- Job: hold the lower edge of a small robot's plastic back shell to the base plate of its frame.
- Datum: the robot's middle plane, the top of the base plate, and the upright plane on which the shell's foot bears.
- Base plate: 4 mm thick, with countersunk M3 holes 26 mm to each side of the middle, 3 mm ahead of the bearing plane, entered from below.
- Shell foot: M2.5 screws come from behind, in the middle and 51 mm to each side, 3.5 mm above the plate. The plastic there is 3.5 mm thick.
- The underside of the battery bay passes 6.5 mm above the plate.
- Load: a 100 N rearward pull on one outer screw, as when the battery is tugged out crooked.
- Indoors, dry.
- 1,000 a year.

The battery bay leaves 6.5 mm of height, so a 6 mm square bar fits with 0.5 to spare. It is a stock size: the bar is sawn to 112 mm and tapped in a jig, with no face to mill. That length leaves 5 mm beyond the outer screws.

All threads go right through, which gives 6 mm of M3 from below and 6 mm of M2.5 from behind. The two sets are at least 25 mm apart along the bar, so they never meet.

The pull bends the bar about the nearer M3 hole: 100 N x 25 mm over 31.5 mm³ of section left beside the hole is 79 MPa. 6061-T6 yields at about 240, so a stronger alloy would bring nothing.

The part in build123d (millimetres):

```python
"""Back rail, where it sits in the robot: x = 0 is the middle plane, z = 546 the top of the base plate, y = 72.5 the plane on which the shell's foot bears; +y points to the rear."""

import math
from collections import namedtuple
from functools import cache
from build123d import *

X, Y, Z = Vector(1, 0, 0), Vector(0, 1, 0), Vector(0, 0, 1)
WAY = {"x": X, "y": Y, "z": Z}


def across(axis, at):
    """The sketch plane square to an axis. Its coordinates are y, z for "x"; x, z for "y"; x, y for "z"."""
    return Plane(WAY[axis] * at, Y if axis == "x" else X, -Y if axis == "y" else WAY[axis])


def closed(bends):
    """A face from bends (start, middle, end) with straight lines between them; a sharp corner has no middle."""
    edges = []
    for (start, middle, end), following in zip(bends, bends[1:] + bends[:1]):
        if middle is not None:
            edges.append(Edge.make_three_point_arc(start, middle, end))
        if (following[0] - end).length > 1e-5:
            edges.append(Edge.make_line(end, following[0]))
    face = Face(Wire(edges))
    return face if face.normal_at().Z > 0 else -face


def outline(*corners):
    """A polygon of corners (u, v) or (u, v, radius)."""
    points, bends = [Vector(c[0], c[1]) for c in corners], []
    for k, (corner, p) in enumerate(zip(corners, points)):
        if len(corner) < 3 or not corner[2]:
            bends.append((p, None, p))
            continue
        a, b = (points[k - 1] - p).normalized(), (points[(k + 1) % len(points)] - p).normalized()
        half = math.acos(a.dot(b)) / 2
        reach = corner[2] / math.tan(half)
        bends.append((p + a * reach, p + (a + b).normalized() * corner[2] * (1 / math.sin(half) - 1), p + b * reach))
    return closed(bends)


def oblong(u0, u1, v0, v1, r=0.0):
    return outline((u0, v0, r), (u1, v0, r), (u1, v1, r), (u0, v1, r))


def lathe(corners, at=(0, 0, 0), along=Z):
    """A solid of revolution from corners (radius, height) or (radius, height, fillet) about the line through at."""
    return Plane(at, z_dir=along).location * Solid.revolve(Plane.XZ * outline(*corners), 360, Axis.Z)


def pad(sketch, axis, a, b, mode=Mode.ADD):
    extrude(across(axis, a) * sketch, b - a, dir=WAY[axis], mode=mode)


Hole = namedtuple("Hole", "at along d depth thread sink well fit blind", defaults=(0, 0, None, False, False))
PITCH = {2: 0.4, 2.5: 0.45, 3: 0.5, 4: 0.7, 5: 0.8}
DRILL_POINT = 0.3  # length of a drill's point, in diameters


def tapped(at, along, m, length, through=False):
    return Hole(Vector(at), Vector(along), m, length if through else length + 2 * PITCH[m], thread=length, blind=not through)


def hole_solid(h):
    r = h.d / 2
    if h.well:
        corners = [(0, -0.01), (h.well[0] / 2, -0.01), (h.well[0] / 2, h.well[1]), (r, h.well[1])]
    elif h.sink:
        corners = [(0, -0.01), (h.sink / 2 + 0.01, -0.01), (r, h.sink / 2 - r)]
    else:
        corners = [(0, -0.01), (r, -0.01)]
    if h.thread and h.blind:
        core = r - PITCH[h.d] / 2
        corners, r = corners + [(r, h.thread), (core, h.thread)], core
    return lathe(corners + ([(r, h.depth), (0, h.depth + 2 * r * DRILL_POINT)] if h.blind else [(r, h.depth + 0.01), (0, h.depth + 0.01)]), h.at, h.along)


def drill(holes):
    if holes:
        add([hole_solid(h) for h in holes], mode=Mode.SUBTRACT, clean=False)


TORSO_FOOT_Z = 546
FOOT_SCREW_X = (0, 51, -51)
FOOT_SCREW_Z = 549.5
RAIL_Y, RAIL_T, RAIL_HALF, RAIL_SCREW_X = 72.5, 6, 56, 26  # the back of the bar that takes the shell's lowest screws
RAIL_HOLES = [*[tapped((s * RAIL_SCREW_X, RAIL_Y - RAIL_T / 2, TORSO_FOOT_Z), Z, 3, RAIL_T, True) for s in (1, -1)], *[tapped((x, RAIL_Y, FOOT_SCREW_Z), -Y, 2.5, RAIL_T, True) for x in FOOT_SCREW_X]]


@cache
def make_back_rail():
    with BuildPart() as part:
        pad(oblong(RAIL_Y - RAIL_T, RAIL_Y, TORSO_FOOT_Z, TORSO_FOOT_Z + RAIL_T), "x", -RAIL_HALF, RAIL_HALF)
        drill(RAIL_HOLES)
    return part.part


result = make_back_rail()
```
